On a table tennis ball launcher this part widens from the body's waist to the ball hopper and carries the feeder. Heights are from the table, radii from the axis, bearings from the front, anticlockwise seen from above.
- Body: 75.5 mm radius at z 229, with a lip of 73.3 mm radius up to z 232, which has a gap 11.4 mm wide at each lug. Its four lugs, tops at z 229, lie at radius 64, at 66, 135, 225 and 294°; one ST2.9 screw through each.
- Feeder pan: needs four ST2.9 screw seats at z 273, radius 90, at 15, 105, 195 and 285°. Its rim is at radius 104.6, z 285.5. Its motor reaches radius 71 at z 235.
- Hopper: four panels, 113 mm inner radius, stand on this part at z 302; outside it their walls run on down to z 293. At 0, 90, 180 and 270° each has a springy tongue, 13 mm wide and 1.8 mm thick, in a notch 20 mm wide. Its outward barb, 1.1 mm high, must catch by 0.8 mm at z 295.
- Load: 100 N down on the pan.
- No side slides. 20,000 a year.

Four snap catches without a slide decide the form. Each is a loop standing out from the rim and open from top to bottom, so cavity and core meet through it in a straight pull. ABS is moulded with the cavity leaving downward.

- **Shell:** 2 mm thick, from 75.5 mm radius at the waist to 112.6 mm at z 302, which fits inside the panels with 0.4 mm to spare.
- **Loops:** 18.6 mm wide, with a bar about 2 mm thick from z 295 to 300. The slot behind the bar lets the tongue bend inward by 0.9 mm, just enough to pass its barb, which then catches under the bar.
- **Pan seats:** four 6.4 mm bosses rise from the wall. If one took the whole 100 N, it would see 100 ÷ 28 mm² = 3.6 MPa.
- **Waist:** four 2 mm lugs lie on the body's lugs and take its screws. Two small ribs tie each to the wall.

CAD program (CadQuery, mm):

```python
"""Funnel."""

import math
import cadquery as cq

WALL = 2
RIB = 1.2
DRAFT = 0.7
PILOT = 2.3
CLEAR = 3.2
BOSS = 6.4
WAIST_Z = 229
RIM_Z = 302
WAIST_R = 75.5
FUNNEL = [(WAIST_R, WAIST_Z), (76, 241, 28), (101, 271, 50), (112.2, 295, 14), (112.6, RIM_Z)]
PILLARS = (66, 135, 225, 294)
PILLAR_R = 64
LUG_W = 11
HOPPER_R = 115
PANELS = (0, 90, 180, 270)
TONGUE_W = 13
LOOP_W = 18.6
LOOP_Z = 295
BAR_TOP = 300
LOOP_Y = -117.3
TONGUE_T, LOOP_PLAY, BARB = 1.8, 0.2, 0.8
PAN_SCREWS, PAN_SCREW_R, PAN_SEAT_Z = (15, 105, 195, 285), 90, 273


def tan(degrees):
    return math.tan(math.radians(degrees))


def polar(r, bearing):
    return r * math.sin(math.radians(bearing)), -r * math.cos(math.radians(bearing))


def turn(body, bearing):
    return body.rotate((0, 0, 0), (0, 0, 1), bearing)


def inset(corners, by):
    """The corners moved to the left of their run, radii and all. The ends keep their height."""
    points, moved = [cq.Vector(c[0], c[1]) for c in corners], []
    for k, (p, c) in enumerate(zip(points, corners)):
        if k in (0, len(points) - 1):
            way = (points[1] - p if k == 0 else p - points[k - 1]).normalized()
            moved.append((p.x - by / way.y, p.y))
            continue
        a, b = (p - points[k - 1]).normalized(), (points[k + 1] - p).normalized()
        q = p + cq.Vector(-a.y - b.y, a.x + b.x) * (by / (1 + a.dot(b)))
        moved.append((q.x, q.y, c[2] - math.copysign(1, a.cross(b).z) * by))
    return moved


def skin(contour, depth=0.0):
    """The body of revolution that lies that deep inside a rising contour (r, z, radius)."""
    line = inset(contour, depth)
    points = [cq.Vector(c[0], c[1]) for c in line]
    profile = cq.Workplane("XZ").moveTo(0, line[0][1]).lineTo(*line[0])
    for k in range(1, len(line) - 1):
        p, r = points[k], line[k][2]
        a, b = (points[k - 1] - p).normalized(), (points[k + 1] - p).normalized()
        half = math.acos(a.dot(b)) / 2
        start = p + a * (r / math.tan(half))
        middle = p + (a + b).normalized() * (r * (1 / math.sin(half) - 1))
        end = p + b * (r / math.tan(half))
        profile = profile.lineTo(start.x, start.y).threePointArc((middle.x, middle.y), (end.x, end.y))
    return profile.lineTo(*line[-1]).lineTo(0, line[-1][1]).close().revolve(360, (0, 0, 0), (0, 1, 0))


def prism(x0, x1, y0, y1, root, tip, draft=DRAFT, radius=0):
    """A rectangle at height root, which shrinks by its draft on the way to height tip."""
    ends = []
    for z, by in ((root, 0), (tip, abs(tip - root) * tan(draft))):
        section = cq.Sketch().rect(x1 - x0 - 2 * by, y1 - y0 - 2 * by)
        if radius:
            section = section.vertices().fillet(radius - by).reset()
        ends.append(section.moved(cq.Location(cq.Vector((x0 + x1) / 2, (y0 + y1) / 2, z))))
    return cq.Workplane("XY").placeSketch(*ends).loft(ruled=True)


def post(at, root, tip, d, draft=DRAFT):
    """A drafted round boss, or the pin that cores a hole: d across at height tip."""
    height = abs(tip - root)
    base, way = cq.Vector(at[0], at[1], root), cq.Vector(0, 0, tip - root)
    return cq.Workplane(obj=cq.Solid.makeCone(d / 2 + height * tan(draft), d / 2, height, base, way))


def pilot(at, mouth, floor):
    """The core hole for an ST2.9 screw: PILOT across where the thread grips."""
    return post(at, mouth, floor, PILOT + 0.08 - 2 * abs(floor - mouth) * tan(0.55), 0.55)


def bar(r0, r1, root, tip, width):
    """A drafted rib along a radius, as wide as width at its tip."""
    half = width / 2 + abs(tip - root) * tan(DRAFT)
    return prism(-half, half, -r1, -r0, root, tip)


room = skin(FUNNEL, WALL)
for a in PILLARS:
    room = room.cut(turn(bar(PILLAR_R, WAIST_R + 1, WAIST_Z, WAIST_Z + WALL, LUG_W), a))
    room = room.cut(post(polar(PILLAR_R, a), WAIST_Z, WAIST_Z + WALL, LUG_W - 0.2))
    for side in (-1, 1):
        rib = bar(PILLAR_R + 1, WAIST_R + 3, WAIST_Z + 1, WAIST_Z + 8, RIB)
        room = room.cut(turn(rib.translate((side * (LUG_W - 1.6) / 2, 0, 0)), a))
for a in PAN_SCREWS:
    at = polar(PAN_SCREW_R, a)
    room = room.cut(post(at, 250, PAN_SEAT_Z, BOSS).cut(pilot(at, PAN_SEAT_Z, 250)))

tongue = HOPPER_R - WALL + TONGUE_T
loop = prism(-LOOP_W / 2, LOOP_W / 2, LOOP_Y, -HOPPER_R + 4, RIM_Z, LOOP_Z, radius=1)
slot = prism(-TONGUE_W / 2 - 0.5, TONGUE_W / 2 + 0.5, -tongue - LOOP_PLAY - 0.2, TONGUE_T + BARB + 0.3 - tongue, LOOP_Z - 10, RIM_Z)  # the tongue can give just enough for its barb to pass
loop_bar = prism(-TONGUE_W / 2 - 0.5, TONGUE_W / 2 + 0.5, LOOP_Y - 1, -HOPPER_R + WALL, BAR_TOP, RIM_Z, -1)

funnel = skin(FUNNEL).edges("%CIRCLE").edges("<Z").chamfer(0.4)
for a in PANELS:
    funnel = funnel.union(turn(loop, a))
for a in PANELS:
    funnel = funnel.cut(turn(slot, a)).cut(turn(loop_bar, a))
funnel = funnel.cut(room)
funnel = funnel.cut(
    cq.Workplane("XY", origin=(0, 0, WAIST_Z))
    .pushPoints([polar(PILLAR_R, a) for a in PILLARS])
    .circle(CLEAR / 2)
    .extrude(3)
)

result = funnel
```
